This plate carries a whole desktop robot arm and holds it to a smooth bench. Datum: the arm's turning axis, x to the rear.

Standing on it:
- four M3 standoffs at 50 mm radius, at 45° and every 90° on
- a power board on four M3 at 39 mm radius, at 60, 120, 240 and 300°
- a computer on M2.5 at x 123 and 172, y −1 and 57
- a small module on M2.5 at (76, −6.5) and (57, 26.5)
- two cable clips on M3 at (57, 63) and (189, 6.5)

Below go six bought suction cups, 46 mm across, with M4 studs 7.5 mm long. Spread them at least 230 mm lengthwise and 110 mm crosswise, within 330 x 190 mm over the cups. The stretched arm tips with 1.8 N m in any direction. The plate may weigh 400 g. We need 1,000 a year, for indoor use.

The plate is flat with many holes, so it is laser-cut from 3 mm 5052-H32 and anodised black. It weighs about 320 g; steel of the same thickness would weigh over 900.

It measures 278 x 157 mm, with its middle 75 mm behind the turning axis, so that the boards lie behind the arm. The corner cups stand 246 x 117 mm apart in round lobes of 21 mm radius. A third pair sits at half length, 98 mm apart. Over the cups that makes 292 x 163 mm.

The edges are hollowed by 7 mm between the lobes. At the waist, 1.8 N m gives 6 × 1800 / (132 × 3²) = 9 MPa, so strength is no issue. With 3 mm of plate, the stud keeps 4.5 mm for its nut.

Holes are plain clearance: 4.5 mm for M4, 3.4 for M3, 2.9 for M2.5. Three more 3.4 mm holes are spare.

CAD program (CadQuery, mm):

```python
"""Base plate. The origin is the middle of its underside; the arm's turning axis stands at x = -75."""

import math
import cadquery as cq

CLEAR_M25 = 2.9
CLEAR_M3 = 3.4
CLEAR_M4 = 4.5
PLATE_T = 3
PLATE_MID = 75  # behind the base axis
PLATE_L, PLATE_W, LOBE_R = 278, 157, 21
SIDE_HOLLOW, END_HOLLOW = 7, 7
CORD_CLAMP_AT = (183, 3)
CORD_CLAMP_TURN = -60
CORD_CLAMP_EYE = 7
BASE_CLIP_AT = (57, 63)
SPARE_HOLES = [(64, -50), (67, -59), (88, -9)]
CUPS = [(PLATE_MID + x, side * y) for x, y in ((-123, 58.5), (0, 49), (123, 58.5)) for side in (-1, 1)]
RIM_R = 50
STACK_X = 147.5
STACK_Y = 28
STACK_PITCH = (49, 58)
STACK_HOLES = [(STACK_X + i * STACK_PITCH[0] / 2, STACK_Y + j * STACK_PITCH[1] / 2) for i in (-1, 1) for j in (-1, 1)]
POWER_SCREW_R = 39
POWER_SCREW_TURNS = (60, 120, 240, 300)
VOICE_AT = (66.5, 10)
VOICE_HOLES = [(VOICE_AT[0] + x, VOICE_AT[1] + y) for x, y in ((9.5, -16.5), (-9.5, 16.5))]


def around(radius, *angles):
    return [(radius * math.cos(math.radians(a)), radius * math.sin(math.radians(a))) for a in angles]


CORD_SCREW = (
    CORD_CLAMP_AT[0] - CORD_CLAMP_EYE * math.sin(math.radians(CORD_CLAMP_TURN)),
    CORD_CLAMP_AT[1] + CORD_CLAMP_EYE * math.cos(math.radians(CORD_CLAMP_TURN)),
)
RIM_HOLES = around(RIM_R, 45, 135, 225, 315)
POWER_SCREWS = around(POWER_SCREW_R, *POWER_SCREW_TURNS)

x, y = PLATE_L / 2 - LOBE_R, PLATE_W / 2 - LOBE_R
side_r = (x * x + SIDE_HOLLOW**2) / (2 * SIDE_HOLLOW) - LOBE_R
end_r = (y * y + END_HOLLOW**2) / (2 * END_HOLLOW) - LOBE_R
side_turn, end_turn = math.asin(x / (side_r + LOBE_R)), math.asin(y / (end_r + LOBE_R))
side_x, side_y = x - LOBE_R * math.sin(side_turn), y + LOBE_R * math.cos(side_turn)
end_x, end_y = x + LOBE_R * math.cos(end_turn), y - LOBE_R * math.sin(end_turn)
corner = LOBE_R / math.sqrt(2)
corner_x, corner_y = x + corner, y + corner

plate = (
    cq.Workplane("XY")
    .moveTo(-side_x, -side_y)
    .threePointArc((0, -(PLATE_W / 2 - SIDE_HOLLOW)), (side_x, -side_y))
    .threePointArc((corner_x, -corner_y), (end_x, -end_y))
    .threePointArc((PLATE_L / 2 - END_HOLLOW, 0), (end_x, end_y))
    .threePointArc((corner_x, corner_y), (side_x, side_y))
    .threePointArc((0, PLATE_W / 2 - SIDE_HOLLOW), (-side_x, side_y))
    .threePointArc((-corner_x, corner_y), (-end_x, end_y))
    .threePointArc((-(PLATE_L / 2 - END_HOLLOW), 0), (-end_x, -end_y))
    .threePointArc((-corner_x, -corner_y), (-side_x, -side_y))
    .close()
    .extrude(PLATE_T)
)

result = (
    plate.faces(">Z")
    .workplane(origin=(-PLATE_MID, 0, PLATE_T))
    .pushPoints(CUPS)
    .hole(CLEAR_M4)
    .pushPoints([*RIM_HOLES, *POWER_SCREWS, *SPARE_HOLES, BASE_CLIP_AT, CORD_SCREW])
    .hole(CLEAR_M3)
    .pushPoints([*STACK_HOLES, *VOICE_HOLES])
    .hole(CLEAR_M25)
)
```
